This gear takes a milling machine's table feed off a splined shaft (21 x 25 x 5, six splines) while the saddle carries it 290 mm to and fro along that shaft. It runs in a 35 mm bore, 70.8 mm long, in an iron bracket under the saddle, and meshes at 71 mm centres with a 41-tooth, module 2 idler that lies from 0.2 to 14.2 mm in front of the bracket's front face; the ratio to a 30-tooth gear beyond the idler must be 1 to 1. A 10 mm wide ring of 32 mm bore behind the bracket keeps it from being pulled out, it carries 44 N m at up to 304 rpm, drip oil reaches it from above, and 200 are needed a year.

Gear and bearing sleeve have to be one piece, because the saddle drags the gear by its sleeve. The ratio asks for 30 teeth. 44 N m on a 30 mm pitch radius is 1.5 kN, about 150 MPa at the root over 14 mm. I use 16MnCr5: turned, broached, hobbed, case-hardened, and ground in and out.

The sleeve is 34.95 mm in the 35 mm bore. Spread over its length, the tooth load presses on the iron with 0.6 MPa. But the teeth overhang the bore: the load acts 43.5 mm from the middle of the 69 mm that bear, so the pressure rises to about 3 MPa at the front edge. Oiled iron still bears that at 0.6 m/s. A 34 mm relief beside the teeth lets the grinding wheel run out.

The tail steps down to 32.02 mm over 10 mm, and the ring is pressed on against that step. With 0.2 mm at the gear's face and 0.1 mm at the ring, the gear floats 0.3 mm.

The splines run right through, so the gear is guided over 95 mm and does not tilt as it slides. At the tail, 3.4 mm of wall stays over them.

CAD program (CadQuery, mm):

```python
"""Sliding gear. Its sleeve runs in the bracket. z points forward from the rear face of the teeth, which lies 0.2 in front of the bracket's front face."""

import math
import cadquery as cq


def polar(radius, angle):
    return radius * math.cos(math.radians(angle)), radius * math.sin(math.radians(angle))


FEED_SPLINE = (21, 25, 5)
PRESS, RUN, SPLINE_PLAY, SPLINE_CHAMFER = 0.02, 0.05, 0.12, 0.5
FEED_MODULE = 2
FEED_WIDE = 14
TRANSFER_TEETH = 30
TABLE_Y = -368
TRANSFER_Y = TABLE_Y - 58
LUG_Y = (-452, -355)


def spline(size, z0, z1, fit=0):
    """Six straight-sided splines, centred on the minor diameter. A hub's lands are chamfered, and one that slides has more play at tips and flanks."""
    play, edge = SPLINE_PLAY if fit > 0 else fit, SPLINE_CHAMFER
    minor, major, half = ((s + more) / 2 for s, more in zip(size, (fit, play, play)))
    tip, foot, root = (math.degrees(math.asin(v / r)) for v, r in ((half, major), (half, minor + edge), (half + edge, minor)))
    profile = cq.Workplane("XY", origin=(0, 0, z0)).moveTo(*polar(major, -tip))
    for a in range(0, 360, 60):
        profile = (
            profile.threePointArc(polar(major, a), polar(major, a + tip))
            .lineTo(*polar(minor + edge, a + foot))
            .lineTo(*polar(minor, a + root))
            .threePointArc(polar(minor, a + 30), polar(minor, a + 60 - root))
            .lineTo(*polar(minor + edge, a + 60 - foot))
            .lineTo(*polar(major, a + 60 - tip))
        )
    return profile.close().extrude(z1 - z0)


def flank(module, count, thin=0.06):
    """Three points of a 20 degree involute flank: (radius, angle from the tooth's middle)."""
    pitch = module * count / 2
    base = pitch * math.cos(math.radians(20))
    involute = lambda r: math.tan(math.acos(base / r)) - math.acos(base / r)
    half = (math.pi / 2 - thin) / count + involute(pitch)
    return [(r, math.degrees(half - involute(r))) for r in (max(base, pitch - 1.25 * module), pitch, pitch + module)]


def teeth(module, count, z0, z1):
    """A spur gear's disc, with a tooth on +x."""
    (r0, b0), (r1, b1), (r2, b2) = flank(module, count)
    root, step = module * (count / 2 - 1.25), 360 / count
    profile = cq.Workplane("XY", origin=(0, 0, z0)).moveTo(*polar(root, -b0))
    for k in range(count):
        a = step * k
        profile = (
            profile.lineTo(*polar(r0, a - b0))
            .threePointArc(polar(r1, a - b1), polar(r2, a - b2))
            .lineTo(*polar(r2, a + b2))
            .threePointArc(polar(r1, a + b1), polar(r0, a + b0))
            .lineTo(*polar(root, a + b0))
            .lineTo(*polar(root, a + step - b0))
        )
    return profile.close().extrude(z1 - z0)


tail = TRANSFER_Y - LUG_Y[1] - 10.1
seat, sleeve, relief, edge = (32 + PRESS) / 2, (35 - RUN) / 2, 34 / 2, 0.5

# with a grinding relief at the shoulder
shaft = (
    cq.Workplane("XZ")
    .polyline([
        (0, tail), (seat - edge, tail), (seat, tail + edge), (seat, tail + 10),
        (sleeve, tail + 10), (sleeve, -2), (relief, -2), (relief, 1), (0, 1),
    ])
    .close()
    .revolve(360, (0, 0), (0, 1))
)

gear = (
    teeth(FEED_MODULE, TRANSFER_TEETH, 0, FEED_WIDE)
    .union(shaft)
    .cut(spline(FEED_SPLINE, tail, FEED_WIDE, RUN))
)

result = gear
```
